The front end bell joins a servo motor to its gearbox and holds the main bearing. Stations are in mm behind the mounting face.

- Gearbox: face 190 square, pilot 180 j6 and 4 high, four M12 bolts on a 215 circle at 45 degrees.
- Motor housing: joint face at 18, spigot 178.95 across and 6.5 long, four M10 threads on a 200 circle at 56.5 degrees, one 5 mm dowel on the same circle at 33.5 degrees that only clocks.
- Bearing: 110 across, from 14 to 41. A retainer 138 across clamps it, with a lip 2 long that enters the seat and four M6 screws on a 124 circle.
- Shaft seal: 72 x 10, from -4.
- Loads: 3.3 kN across the bearing, 215 N m between gearbox and housing.
- Seal, bearing, pilot and the recess for the housing's spigot must run true to each other. The spigot centres the rotor in the stator, where the air gap is only 0.75.
- 400 a year.

For 400 a year a sand casting in A356 keeps the tooling cheap, and turning gives the accuracy. Bearing seat, spigot recess and hub land are turned in one chucking. The hub is then gripped on that land to turn pilot and seal seat, so all run true.

The hub is 138 mm across, which leaves 14 mm of wall round the bearing for the M6 threads. The seat is 109.97 mm, a light press. The hub ends at 42.8, 0.2 mm short of the retainer's shoulder, so the retainer always bears on the ring first.

The M10 heads are 10 mm high and sink 11 mm, clear of the gearbox face, with 7 mm of flange under them. At 25 N m each screw clamps about 12.5 kN. Friction then holds 50,000 x 0.15 x 0.1 = 750 N m against 215. The spigot recess is 7 mm deep, so the flat faces meet first.

The part in build123d (millimetres):

```python
"""Front end bell."""

import functools
import math
from build123d import *

DRAFT = 1  # degrees, on the castings
LEAN = math.tan(math.radians(DRAFT))
STOCK = 2.5  # left on cast faces that are machined
CAST_R = 3  # inside corners of castings
LEAD_IN = 0.8
FLANGE, FLANGE_T, FLANGE_R, FLANGE_EDGE = 190, 18, 10, 0.5
PILOT_D, PILOT_H = 180, 4  # IEC 60072, j6
MOUNT_PCD, MOUNT_D = 215, 14.5  # for M12
TIE_PCD, TIE_ANGLE = 200, 56.5  # the screws that hold the end bells
TIE_SINK_D, TIE_SINK = 18, 11
DOWEL_DEPTH = 8
DOWEL_FREE = 5.2
SPIGOT_D = 179
RECESS_L = 7
M6_HOLE = (13.5, 16.5)
FRONT_BEARING, FRONT_BEARING_AT = (50, 110, 27), 14  # 6310
FRONT_BEARING_END = FRONT_BEARING_AT + FRONT_BEARING[2]
SEAT_TIGHT = 0.03
SEAL_D = 72
SEAL_W = 10
HUB_D = 138
RETAINER_PCD = 124
RETAINER_LIP = 2
RETAINER_DRAW = 0.2
RING_CLEAR_D = 98
HUB_END = FRONT_BEARING_END + RETAINER_LIP - RETAINER_DRAW
TAP_DRILL = {3: 2.5, 4: 3.3, 5: 4.2, 6: 5, 8: 6.8, 10: 8.5, 12: 10.5}
CLEAR = {3: 3.4, 4: 4.5, 5: 5.5, 6: 6.6, 8: 9, 10: 11}
ABOVE = (Align.CENTER, Align.CENTER, Align.MIN)


def polar(r, angle):
    return r * math.cos(math.radians(angle)), r * math.sin(math.radians(angle))


def circle_of(pcd, count, start):
    return [polar(pcd / 2, start + k * 360 / count) for k in range(count)]


MOUNT_HOLES = circle_of(MOUNT_PCD, 4, 45)
TIE_HOLES = circle_of(TIE_PCD, 4, TIE_ANGLE)
DOWEL_AT = polar(TIE_PCD / 2, 90 - TIE_ANGLE)
RETAINER_HOLES = circle_of(RETAINER_PCD, 4, 45)


def sketch_of(corners, plane=Plane.XZ):
    radii = [c[2] if len(c) > 2 else 0 for c in corners]
    with BuildSketch(plane) as sketch:
        with BuildLine():
            if any(radii):
                FilletPolyline([c[:2] for c in corners], radius=radii, close=True)
            else:
                Polyline([c[:2] for c in corners], close=True)
        make_face()
    return sketch.sketch


def tapped(d, thread, drill):
    """A blind tapped hole, from z = 0 down."""
    r = TAP_DRILL[d] / 2
    with BuildPart() as hole:
        revolve(sketch_of([(0, 3), (d / 2, 3), (d / 2, -thread), (r, -thread), (r, -drill), (0, -drill - 0.36 * r)]), Axis.Z)
    return hole.part


def drilled(d, depth):
    """A blind drilled hole, from z = 0 down."""
    with BuildPart() as hole:
        revolve(sketch_of([(0, 1), (d / 2, 1), (d / 2, -depth), (0, -depth - 0.18 * d)]), Axis.Z)
    return hole.part


def facing_front(z):
    """A face at z that looks along -z, for holes that go back from it."""
    return lambda x, y: Location((x, y, z), (180, 0, 0))


def recess(face, way):
    """From a joint face into the recess that takes a spigot."""
    r = SPIGOT_D / 2
    return [(r + LEAD_IN / 2, face), (r, face + way * 1.5 * LEAD_IN), (r, face + way * RECESS_L)]


BEYOND = 140  # a radius outside every corner
FRONT_FACE = [(PILOT_D / 2 - LEAD_IN, -PILOT_H), (PILOT_D / 2, LEAD_IN - PILOT_H), (PILOT_D / 2, 0), (BEYOND, 0)]
SEAL_BORE = [(SEAL_D / 2 + 0.4, -PILOT_H), (SEAL_D / 2, 1.2 - PILOT_H), (SEAL_D / 2, SEAL_W - PILOT_H), (SEAL_D / 2 - 3, SEAL_W - PILOT_H)]
FRONT_SEAT_R = (FRONT_BEARING[1] - SEAT_TIGHT) / 2
FRONT_SEAT = [(FRONT_SEAT_R + LEAD_IN / 2, HUB_END), (FRONT_SEAT_R, HUB_END - LEAD_IN), (FRONT_SEAT_R, FRONT_BEARING_AT), (RING_CLEAR_D / 2, FRONT_BEARING_AT),
              (RING_CLEAR_D / 2, FRONT_BEARING_AT - 3), (SEAL_D / 2 - 3, FRONT_BEARING_AT - 3)]
FRONT_RECESS = recess(FLANGE_T, -1)
HUB_LAND = [(HUB_D / 2 - LEAD_IN, HUB_END), (HUB_D / 2, HUB_END - LEAD_IN), (HUB_D / 2, FLANGE_T)]  # turned with the bearing seat, and gripped to turn pilot and seal seat


@functools.cache
def front_bell_casting():
    low, high, back = -PILOT_H - STOCK, HUB_END + STOCK, FLANGE_T + STOCK
    floor, rim, hub, seat = FLANGE_T - RECESS_L - CAST_R, SPIGOT_D / 2 - STOCK, HUB_D / 2 + 1.5, FRONT_BEARING[1] / 2 - STOCK
    with BuildPart() as casting:
        with BuildSketch(Plane.XY.offset(low)):
            RectangleRounded(FLANGE - 2 * low * LEAN, FLANGE - 2 * low * LEAN, FLANGE_R)
        extrude(amount=high - low, taper=DRAFT)
        revolve(sketch_of([(hub, high + 1), (hub + 1, floor, CAST_R), (rim - 0.4, floor, CAST_R), (rim, back), (BEYOND, back), (BEYOND, high + 1)]), Axis.Z, mode=Mode.SUBTRACT)
        revolve(sketch_of([(0, low), (SEAL_D / 2 - 6, low), (SEAL_D / 2 - 5.4, FRONT_BEARING_AT + STOCK), (seat - 1, FRONT_BEARING_AT + STOCK, CAST_R), (seat, high), (0, high)]), Axis.Z, mode=Mode.SUBTRACT)
    return casting.part


ledge, clear = FRONT_RECESS[-1][1], HUB_D / 2 + 6
with BuildPart() as bell:
    add(front_bell_casting())
    turned = [*FRONT_FACE, (BEYOND, FLANGE_T), *FRONT_RECESS, (clear, ledge), (clear, FLANGE_T), *HUB_LAND[::-1], *FRONT_SEAT, *SEAL_BORE[::-1]]
    revolve(sketch_of(turned), Axis.Z, mode=Mode.INTERSECT)
    chamfer(bell.faces().filter_by(Plane.XY).filter_by_position(Axis.Z, -0.1, 0.1)[0].outer_wire().edges(), FLANGE_EDGE)
    with Locations(*MOUNT_HOLES):
        Cylinder(MOUNT_D / 2, FLANGE_T, align=ABOVE, mode=Mode.SUBTRACT)
        Cone(MOUNT_D / 2 + FLANGE_EDGE, MOUNT_D / 2, FLANGE_EDGE, align=ABOVE, mode=Mode.SUBTRACT)
    with Locations(*(facing_front(0)(*p) for p in TIE_HOLES)):
        CounterBoreHole(CLEAR[10] / 2, TIE_SINK_D / 2, TIE_SINK, FLANGE_T)
    with Locations(*((*p, HUB_END) for p in RETAINER_HOLES)):
        add(tapped(6, *M6_HOLE), mode=Mode.SUBTRACT)
    with Locations((*DOWEL_AT, FLANGE_T)):
        add(drilled(DOWEL_FREE, DOWEL_DEPTH + 2), mode=Mode.SUBTRACT)

result = bell.part
```
